This part ties the four ducts of a small indoor quadcopter together from below and carries its circuit boards. Datum: the craft's centre, nose toward −y, sizes in mm.

The ducts are 27.8 in radius, centred at (±38.4, ±32). Each has three lugs for M2 screws, at (±9.5, ±41.1), (±16.1, ±11.5) and (±45.0, ±2.4). The lugs' faces lie 1.5 above the ducts' lower rims, and the part should not stand below the rims. The boards stand on four M2 screws at (±10, ±10); bare solder joints are about 3 above the part, and the boards need air from below. A capacitor 6.3 in diameter lies on the centreline from y 26 to 37 and is tied down with a 2 wide cable tie at y 34.3.

The camera's holders clamp it at (±9.5, −41.1). The battery is strapped to the upper plate, above the boards. A wall bump puts 30 N on one duct, in this part's plane. 4,000 a year.

The part is flat and loaded mostly in its own plane, so I rout it from sheet. Phenolic laminate insulates, which matters with solder joints 3 mm away; carbon would be stiffer but conducts.

At 1.5 mm thick it ends flush with the duct rims. If a single M2 screw took the whole bump, the hole would bear 30 / (2 × 1.5) = 10 MPa, which is low for this laminate.

The outline is a cross whose hollow sides follow the ducts at 0.2 mm. Twelve 2.3 mm holes meet the lugs and four more take the board screws. The web between a lug hole and the duct-side edge is 1.15 mm.

Openings between the load paths save mass and let air up to the boards. Their corners have a 0.6 mm radius, so a small cutter can follow them. At the tail a bar 5 mm wide is left on the centreline for the cable tie to go round. Two slots, 13.6 × 2 mm, lie at x ±10.9. They repeat the upper plate's slots for the battery strap; here the boards cover them and they only let air through.

The part in CadQuery (millimetres):

```python
"""Lower plate. x and y start at the craft's centre; z 0 is the part's underside, level with the ducts' lower rims, and +z points up to the boards.
Of the ducts' places only x and y are used."""

from math import cos, radians, sin
import cadquery as cq

MOTOR_X, MOTOR_Y = 38.4, 32.0
DUCT_TURN = 42.5  # from x to a duct's own axis, which points at the middle of the craft
CORNERS = [(-1, -1), (1, -1), (1, 1), (-1, 1)]
PLATE_HOLE = 2.3
RIM_R = 27.8
LUG_CIRCLE = 30.3
LUG_ANGLES = (-60, 0, 60)
PLATE_T, PLATE_GAP, VENT_R, HORN_W = 1.5, 0.2, 0.6, 0.7
ARM_END, ARM_HORN, TAIL_HORN, NOSE_HORN = 47.7, 295, 153, 199  # the horns end at these angles round their ducts
TAIL_EDGE = [(0, 42.2), (3.3, 46.9), (8.2, 43.4), (11.6, 43.6)]
NOSE_BAY, NOSE_TIP_Y = (7.45, -35.2), -43.2
TAIL_BAR = 2.5  # half width of the bar that the capacitor's tie goes round
VENTS = [[(TAIL_BAR, 41.2), (7.5, 36.5), (5.5, 23.6), (TAIL_BAR, 27.3)],
         [(1.2, 23.0), (5.2, 17.0), (6.7, 10.2), (3.3, 7.0), (1.2, 7.0)],
         [(1.0, 0.3), (7.4, 6.2), (7.4, -6.4), (2.4, -11.0), (1.0, -11.0)],
         [(1.0, -15.6), (5.3, -11.6), (8.1, -15.4), (3.9, -24.9), (1.0, -22.6)],
         [(25.8, 2.2), (34.8, 0.7), (34.8, -0.7), (25.8, -2.2)]]
NOSE_VENT = [(0, -25.2), (4.5, -28.6), (4.5, -31.6), (0, -30.2), (-4.5, -31.6), (-4.5, -28.6)]
LOWER_SIDE_VENT = [(14.1, 1.0), (14.1, 5.9), (17.7, 7.2), (21.5, 4.0), (21.5, 1.0)]
STRAP_X, STRAP_SLOT = 10.9, (13.6, 2.0)
STACK = 20.0


def polar(radius, angle):
    return radius * cos(radians(angle)), radius * sin(radians(angle))


def flipped(points):
    return [(x, -y) for x, y in reversed(points)]


def mirrored(points):
    return [(-x, y) for x, y in reversed(points)]


def lug_place(sx, sy, angle):
    turn = {(-1, -1): DUCT_TURN, (1, -1): 180 - DUCT_TURN, (1, 1): 180 + DUCT_TURN, (-1, 1): -DUCT_TURN}[sx, sy]
    x, y = polar(LUG_CIRCLE, turn + angle)
    return sx * MOTOR_X + x, sy * MOTOR_Y + y


LUGS = [lug_place(sx, sy, a) for sx, sy in CORNERS for a in LUG_ANGLES]
STACK_HOLES = [(sx * STACK / 2, sy * STACK / 2) for sx, sy in CORNERS]


def plate_blank():
    """A cross whose hollow sides follow the four ducts."""
    def round_duct(sy, angle, out=0.0):
        x, y = polar(RIM_R + PLATE_GAP + out, angle)
        return MOTOR_X + x, sy * MOTOR_Y + y

    nose = round_duct(-1, NOSE_HORN)
    # arcs from tail to nose: every second point is the middle of an arc
    side = [
        round_duct(1, TAIL_HORN, HORN_W),
        round_duct(1, TAIL_HORN - 0.6, HORN_W / 2), round_duct(1, TAIL_HORN),
        round_duct(1, 225), round_duct(1, ARM_HORN),
        round_duct(1, ARM_HORN + 0.6, HORN_W / 2), round_duct(1, ARM_HORN, HORN_W),
        (ARM_END, 0), round_duct(-1, -ARM_HORN, HORN_W),
        round_duct(-1, -(ARM_HORN + 0.6), HORN_W / 2), round_duct(-1, -ARM_HORN),
        round_duct(-1, 135), nose,
        ((nose[0] + NOSE_BAY[0]) / 2, NOSE_TIP_Y), (NOSE_BAY[0], nose[1]),
    ]
    arcs = [*side, (0, NOSE_BAY[1]), *mirrored(side)]
    tail = [*TAIL_EDGE, side[0]]

    outline = cq.Workplane("XY").polyline(mirrored(tail[1:]) + tail)
    for middle, end in zip(arcs[1::2], arcs[2::2]):
        outline = outline.threePointArc(middle, end)
    return (
        outline.close()
        .extrude(PLATE_T)
        .edges("|Z")
        .edges(cq.selectors.BoxSelector((-12, 42, -1), (12, 48, PLATE_T + 1)))
        .fillet(1.4)
    )


def plate_vents(side_vent):
    right = [*VENTS, side_vent, flipped(side_vent)]
    vents = cq.Workplane("XY")
    for corners in (*right, *map(mirrored, right), NOSE_VENT):
        vents = vents.polyline(corners).close()
    return vents.extrude(PLATE_T).edges("|Z").fillet(VENT_R)


holes = LUGS + STACK_HOLES

result = (
    plate_blank()
    .cut(plate_vents(LOWER_SIDE_VENT))
    .pushPoints([(-STRAP_X, 0), (STRAP_X, 0)])
    .slot2D(*STRAP_SLOT, angle=90)
    .cutBlind(PLATE_T)
    .pushPoints(holes)
    .circle(PLATE_HOLE / 2)
    .cutBlind(PLATE_T)
)
```
